A breaker snaps onto its mounting rail by this sprung catch, and a screwdriver draws it back. Sizes in mm: lengths from the rail's centre, heights from the case's back.
- Rail lip: 1 thick, edge at 17.4 to 17.6, to be pressed against a floor at height 5. It arrives from the back.
- Guide: 10 wide, heights 1.05 to 2.45, from 19 to the case's end at 44.5; open towards the back between 24 and 41.5. Above it there is room 6.5 wide up to height 4.8, from 15.8 to 41.5.
- A fixed lug, 6 wide, fills 34 to 35.5 above height 2.45. It must stop the catch at both ends of a 2.8 stroke.
- Spring: 3.2 outside, 2.2 bore, axis at height 3.05, between 21 and the lug; 8 N at rest, 14 N drawn back.
- Assembly without tools; 500,000 a year.

Acetal slides dry on the case and is springy enough to snap in, and a plain two-plate mould forms the whole catch.

The catch's upper face is a 16° wedge. It meets the lip a little over 1 mm before the end of its inward travel, so it takes up play in the rail. There the spring gives about 11 N, and 11 / tan 16° = 38 N presses the lip on the floor, before friction. The lower face slopes as a lead-in, so the rail pushes the catch aside. At rest the catch covers at most 17.6 - 15.2 = 2.4 mm of lip, less than the 2.8 mm stroke, so it can be drawn clear.

The tongue is 1.15 mm thick. It bends to let a 0.8 mm barb pass under the lug, and the barb then stops it inward. The walls beside the spring meet the lug and stop it outward. A 2 mm peg holds the spring.

The tail stands 3 mm out of the case, with a 5 x 1.4 mm eye for the screwdriver.

CAD program (OpenSCAD, mm):

```openscad
// Rail slider.

$fn = 96;

half_l = 44.5;
hook_z = 3.7;
slider_w = 10;
slider_z = [1.05, 2.45];
slider_travel = 2.8;
core_out_z = 4.8;
catch_y = 15.2;
catch_heel = 17.9;
catch_wedge = 16;
slider_peg = [2, 4];  // diameter, length
slider_spring_y = [-21, -34];
slider_spring_z = 3.05;
slider_guide_y = -19;
slider_tail = 3;
eps = 0.01;

low = slider_z[0] + 0.05;
high = slider_z[1] - 0.2;
top = core_out_z - 0.15;
front = slider_spring_y[0];
back = slider_spring_y[1];
wedge_end = -catch_y - (top - hook_z) / tan(catch_wedge);

// Rectangle centred on x, from y[0] to y[1]
module strip(w, y) {
    translate([-w / 2, y[0]]) square([w, y[1] - y[0]]);
}

// Profile of [y, z] points, extruded to width w centred on x
module prism(points, w) {
    rotate([90, 0, 90])
        linear_extrude(w, center = true) polygon(points);
}

module plate() {
    translate([0, 0, low])
        linear_extrude(high - low)
            difference() {
                strip(slider_w - 0.4, [-half_l - slider_tail, slider_guide_y - 0.2]);
                strip(2.9, [back, front + eps]);
                strip(5, [-half_l - 1.2, -half_l + 0.2]);  // screwdriver eye
            }
}

// Walls on both sides of the spring
module spring_walls() {
    translate([0, 0, high - eps])
        linear_extrude(top - high + eps)
            difference() {
                strip(6, [back + slider_travel, front + eps]);
                strip(3.5, [back, front + 2 * eps]);
            }
}

union() {
    plate();

    // Catch with its lead-in; the rail's lip holds it 1.1 off its stop, and its wedge presses the lip on the floor
    prism([
        [-catch_y, hook_z],
        [-catch_y, hook_z - 0.4],
        [-catch_heel, low],
        [front, low],
        [front, top],
        [wedge_end, top]
    ], 6);

    spring_walls();

    // Spring peg
    translate([0, front + eps, slider_spring_z])
        rotate([90, 0, 0])
            cylinder(d = slider_peg[0], h = slider_peg[1] + eps);

    // Ramp behind the spring
    prism([
        [back - 1.5, high - eps],
        [back - 1.5, high + 0.8],
        [back - 1.9, high + 0.8],
        [back - 4, high],
        [back - 4, high - eps]
    ], 4);
}
```
